A camera drone stands on a leg under each front motor. This is the right one, 50,000 a year.

Datum: motor axis, x outward along the arm, z = 0 a level in the arm; the ground is at z −46.5. The arm ends in a round seat of radius 11.6 with a 1.2 mm wall and its lower edge at z −3.9. The wall is cut away from −56 to 72 degrees, up to z −1.4, and the leg must close that gap. The lamp's lens, from z −1.4 to 4.4, stands on the leg's rim there, and only the leg keeps it from dropping out.

A lamp board lies on the leg at z −1.4. Two 1.7 mm countersunk screws from below, at (−3.3, ±7.1), pass through leg and board into the arm. An antenna for 5 GHz, 3 mm thick and 28 long, stands inside the leg at about radius 8, 26 degrees from x, from z −40.3 up; its cable leaves upward. A rubber sole 1.2 thick is held by a 3 mm stem at radius 7.45, same angle.

For a hard landing allow 17 N at the foot from any side.

An antenna has to work inside this leg, which rules out metal and carbon fibre. I mould it in nylon with 30 % glass, stiff and tough enough for landings, and paint it.

The top is a flange 2.5 mm thick. A disc of radius 10.3 fits inside the seat's wall, and between −56 and 72 degrees the flange widens to 11.6, so that it fills the gap flush. The screw heads are sunk into its underside.

Below it the leg is a hollow box with 1.3 mm walls, open at the top for the antenna. It tapers from about 8 x 12 mm to 6.3 x 9.2 mm, which also lets the core draw out. A side load of 17 N acts 42.6 mm below the flange: 724 N mm on roughly 70 mm³ is 10 MPa, far below what the nylon bears. The floor has a 3 mm hole for the sole's stem.

At radius 8 the antenna wouldn't quite fit: its lower end would reach radius 9.5, and the hollow ends at 9.38 there, 0.12 mm short. I glue it in at radius 7.5, where it clears both walls by about 0.4 mm. The hollow itself keeps it near that radius, for at the antenna's lower end it is only 3.84 mm wide. Its height comes from a gauge: the leg is glued upside down, and the antenna stands on a slotted block that reaches 10.9 mm into the hollow from the flange's top. That puts its upper end at z −12.3 and its lower end at z −40.3, and the cable leaves through the slot.

The model, in build123d:

```python
"""Right leg."""

import functools
import math
from build123d import *

DRAFT = math.tan(math.radians(0.6))
THIN = 1.2  # wall of the arm's seat
GAP = 0.1  # between the flange's disc and the seat's wall
SEAM_FRONT = 51.8
KNUCKLE_LIFT = 0.3
FRONT = dict(y=-47.2, slot=46.2, seam=SEAM_FRONT, angle=-29.5, away=-1,
             plan=[(20.6, -76.9), (39, -66, 3), (39, -42.6, 3), (29, -31, 2.5), (29, -24.4, 2.5), (20.6, -15.3)],
             top=68.6, fall=0.3, top_bevel=2, bottom=40, bottom_bevel=1.4, screw=(27.3, -65.8), slot_end=(22.5, -17.2), stop_end=13.2, stop=(10.2, 16), bulkhead=16,
             motor=(108.6, 5.7), side=2.8, beam_bottom=-3.9, beam_top=13.4, seat=8.9, flange=2.5,
             step=[(15, 9), (12.9, 4.5), (16, 2.6), (21.5, 2.6), (28.8, -3.4)], riser=29)
SEAT_R = 11.6
TIP_SCREWS = [(-3.3, 7.1), (-3.3, -7.1)]  # hold lamp board and leg
LENS_Z = (-1.4, 4.4)
LEG_ANGLE, LEG_TOP, LEG_FOOT, LEG_SECTOR = 26, (3.6, 11.5, 6), (4.3, 10.6, 4.6), (-56, 72)  # inner face, outer face, half width
PAD_H, PAD_STEM = 1.2, 3


def on_xy(z):
    return lambda a, b: Vector(a, b, z(a, b) if callable(z) else z)


def belt(circles, place):
    """The outline that runs anticlockwise round circles (a, b, r); a negative r is a hollow."""
    normals = []
    for (a0, b0, r0), (a1, b1, r1) in zip(circles, circles[1:] + circles[:1]):
        normals.append(math.atan2(b1 - b0, a1 - a0) - math.acos((r0 - r1) / math.hypot(a1 - a0, b1 - b0)))
    rim = lambda c, t: place(c[0] + c[2] * math.cos(t), c[1] + c[2] * math.sin(t))
    edges = []
    for k, circle in enumerate(circles):
        start, end = normals[k - 1], normals[k]
        if circle[2]:
            turn = (end - start) % math.tau - (math.tau if circle[2] < 0 else 0)
            edges.append(Edge.make_three_point_arc(rim(circle, start), rim(circle, start + turn / 2), rim(circle, end)))
        edges.append(Edge.make_line(rim(circle, end), rim(circles[(k + 1) % len(circles)], end)))
    return Wire(edges)


def outline(corners, place, grow=0):
    """A polygon of corners (a, b) or (a, b, radius), with its sides moved out by grow."""
    if sum(p[0] * q[1] - q[0] * p[1] for p, q in zip(corners, corners[1:] + corners[:1])) < 0:
        corners = corners[::-1]
    circles = []
    for k, corner in enumerate(corners):
        here = Vector(corner[:2])
        come, go = (here - Vector(corners[k - 1][:2])).normalized(), (Vector(corners[(k + 1) % len(corners)][:2]) - here).normalized()
        mitre = Vector(come.Y + go.Y, -come.X - go.X) / (1 + come.dot(go))
        way = math.copysign(1, come.cross(go).Z)
        radius = way * max(corner[2] + way * grow, 0.2) if len(corner) > 2 else 0
        centre = here + mitre * (grow - radius)
        circles.append((centre.X, centre.Y, radius))
    return belt(circles, place)


def stack(corners, *levels, on=on_xy):
    """A solid through the same outline at levels: a height, or (height, grow)."""
    levels = [level if isinstance(level, tuple) else (level, 0) for level in levels]
    return Solid.make_loft([outline(corners, on(height), grow) for height, grow in levels], ruled=True)


def cone(at, start, end, d0, d1=None, on=on_xy):
    """A cylinder, or a cone from d0 to d1, square to the plane."""
    a, b = on(start)(*at), on(end)(*at)
    plane = Plane(a, z_dir=b - a)
    return Solid.make_cylinder(d0 / 2, (b - a).length, plane) if d1 is None else Solid.make_cone(d0 / 2, d1 / 2, (b - a).length, plane)


def countersink(at, face, way, length, on=on_xy):
    """The hole for a countersunk screw 1.7 whose head lies in face and whose tip points along way."""
    return cone(at, face - way * 0.1, face + way * 0.75, 3.6, 1.9, on).fuse(cone(at, face, face + way * length, 1.9, on=on))


def polar(radius, angle, centre=(0, 0)):
    return centre[0] + radius * math.cos(math.radians(angle)), centre[1] + radius * math.sin(math.radians(angle))


def cut(*solids):
    add(list(solids), mode=Mode.SUBTRACT)


def keep(solid):
    add(solid, mode=Mode.INTERSECT)


def lamp_level(end):
    return end["beam_bottom"] + end["flange"]


def leg_sector(bottom, top, grow=0, lean=DRAFT):
    return stack([(0, 0)] + [polar(20, angle) for angle in (LEG_SECTOR[0], 8, LEG_SECTOR[1])], (bottom, grow + lean * (top - bottom)), (top, grow))


LEG_END = PAD_H - FRONT["slot"] - KNUCKLE_LIFT


def leg_section(sizes, z, inset=0):
    """Flat toward the craft and round outside, like the seat above it."""
    inner, outer, half = sizes[0] + inset, sizes[1] - inset, sizes[2] - inset
    r = max(1.3 - inset, 0.4)
    a = math.degrees(math.asin((half - r) / (outer - r)))
    c = polar(outer - r, a)[0]
    points = [(inner, -half + r), polar(r, 225, (inner + r, -half + r)), (inner + r, -half), (c, -half), polar(r, -45 - a / 2, (c, -half + r)), polar(outer, -a), (outer, 0)]
    p = [Vector(x, y, z) for x, y in points + [(x, -y) for x, y in points[-2::-1]]]
    arcs = [Edge.make_three_point_arc(*p[k:k + 3]) for k in (0, 3, 5, 7, 10)]
    return Wire([arcs[0], Edge.make_line(p[2], p[3]), *arcs[1:4], Edge.make_line(p[9], p[10]), arcs[4], Edge.make_line(p[12], p[0])])


def leg_body(inset, top):
    return Solid.make_loft([leg_section(LEG_TOP, top, inset), leg_section(LEG_FOOT, LEG_END + inset, inset)], ruled=True).rotate(Axis.Z, LEG_ANGLE)


def pad_place():
    return polar((LEG_FOOT[0] + LEG_FOOT[1]) / 2, LEG_ANGLE)


@functools.cache
def make_right_leg():
    bottom = FRONT["beam_bottom"]
    with BuildPart() as leg:
        add(cone((0, 0), bottom, LENS_Z[0], 2 * SEAT_R))
        keep(leg_sector(bottom - 1, 0))
        add(cone((0, 0), bottom, lamp_level(FRONT), 2 * (SEAT_R - THIN - GAP)))
        add(leg_body(0, bottom))
        # the antenna is glued into the hollow at radius 7.5; at 8 it would meet the outer wall
        cut(leg_body(THIN + 0.1, lamp_level(FRONT) + 0.1), cone(pad_place(), LEG_END - 1, LEG_END + 2, PAD_STEM), *[countersink(at, bottom, 1, 3) for at in TIP_SCREWS])
    return leg.part


result = make_right_leg()
```
